- Holds two 1.5 mm decks of a small quadcopter 20 mm apart. Eight are used in each frame, 24,000 a year.
- An M2 screw enters each end on the axis, up to 4.5 mm deep from below and 3.5 mm from above.
- Two upright plates stand between the same decks. They measure 20.1 ±0.03 mm and must always be pinched when the screws are tight.
- On the rear pair, a soft sleeve is pushed down from above. Its bore is 3.3 mm at the waist and 3.8 mm at the mouths, and it must grip.
- Worst pull on the lower screw: 225 N, when a motor is knocked down with 50 N.
- The whole frame may weigh only 50 g.

Length matters most here. At 20 ±0.03 mm the standoff is always at least 0.04 mm shorter than the upright plates, so the decks clamp them.

It is turned from round bar, which suits 24,000 a year and lets both ends be faced to that length. The diameter of 3.6 mm enters the sleeve's 3.8 mm mouth and stretches its 3.3 mm waist. Round an M2 thread it leaves 7.0 mm² of metal, so 225 N gives 32 MPa, which is little for 7075 aluminium. Steel would be stronger than needed and would add about 6 g over the eight.

A 1.6 mm hole runs right through, tapped M2 for 6 mm from each end, so neither screw bottoms. The thread mouths open to 2.2 mm, and the outer edges have a 0.2 mm chamfer that helps the sleeve on. The outside is plain round, so fingers must hold it while a screw is driven.

The model, in CadQuery:

```python
"""Standoff."""

import cadquery as cq

STANDOFF_L = 20
THREAD_D = 2
TAP_DRILL_D = 1.6
POST_D = 3.6
POST_CHAMFER = 0.2
POST_THREAD_L, POST_MOUTH_D = 6, 2.2
length = STANDOFF_L

mouth = (POST_MOUTH_D - THREAD_D) / 2
end = [
    (TAP_DRILL_D / 2, POST_THREAD_L),
    (THREAD_D / 2, POST_THREAD_L),
    (THREAD_D / 2, mouth),
    (POST_MOUTH_D / 2, 0),
    (POST_D / 2 - POST_CHAMFER, 0),
    (POST_D / 2, POST_CHAMFER),
]
post = (
    cq.Workplane("XZ")
    .polyline(end + [(r, length - z) for r, z in reversed(end)])
    .close()
    .revolve(360, (0, 0, 0), (0, 1, 0))
)

result = post
```
